A site mixer rolls on two wheels with plastic centres. This part is the running surface.

- The centre's rim is 178 mm in diameter and 42 mm wide. Round its middle runs a bead of 1.2 mm radius that stands 1 mm proud.
- The axle's middle must lie 113 mm above the ground.
- Stay within 40 mm either side of the wheel's middle; the stand's strut is beyond on the inside, and the axle ends there on the outside.
- Load: up to 850 N on one wheel when the mixer is tipped with a full batch.
- It is wheeled over rubble and stands outdoors in rain and cement.
- It must stay on the rim without fasteners or glue, and go on by hand or with a simple press.
- 40,000 a year.

The part has to grip a smooth plastic rim and take knocks from rubble. Solid natural rubber does both and cannot puncture. It is pressed in a mould that parts at the middle plane.

The bore is 176 mm, 2 mm under the rim, so the tyre sits stretched by about 1%. A groove in the bore takes the rim's bead and stops the tyre from walking off sideways. To pass the bead, the bore must stretch to 180 mm, a little over 2%, which rubber does easily.

The outside is 226 mm, which puts the axle at 113 mm. The section is 42 mm wide at the bore, like the rim, and widens to 50 mm for more tread on soft ground. The outer edges are rounded to 10 mm.

The part in CadQuery (millimetres):

```python
"""Tyre."""

import cadquery as cq

WHEEL_R, TYRE_W, TYRE_EDGE = 113, 50, 10
TYRE_TIGHT, BEAD_R = 1, 1.2  # the tyre is stretched over a bead
CENTRE_R = 89
CENTRE_W = 42

bore = CENTRE_R - TYRE_TIGHT
section = (
    cq.Sketch()
    .polygon([
        (bore, -CENTRE_W / 2),
        (CENTRE_R + 6, -TYRE_W / 2),
        (WHEEL_R, -TYRE_W / 2),
        (WHEEL_R, TYRE_W / 2),
        (CENTRE_R + 6, TYRE_W / 2),
        (bore, CENTRE_W / 2),
        (bore, -CENTRE_W / 2),
    ])
    .vertices(">X")
    .fillet(TYRE_EDGE)
    .reset()
)
tyre = cq.Workplane("XZ").placeSketch(section).revolve(360, (0, 0, 0), (0, 1, 0))
bead = (
    cq.Workplane("XZ")
    .moveTo(bore + 0.1, 0)
    .circle(BEAD_R)
    .revolve(360, (0, 0, 0), (0, 1, 0))
)

result = tyre.cut(bead)
```
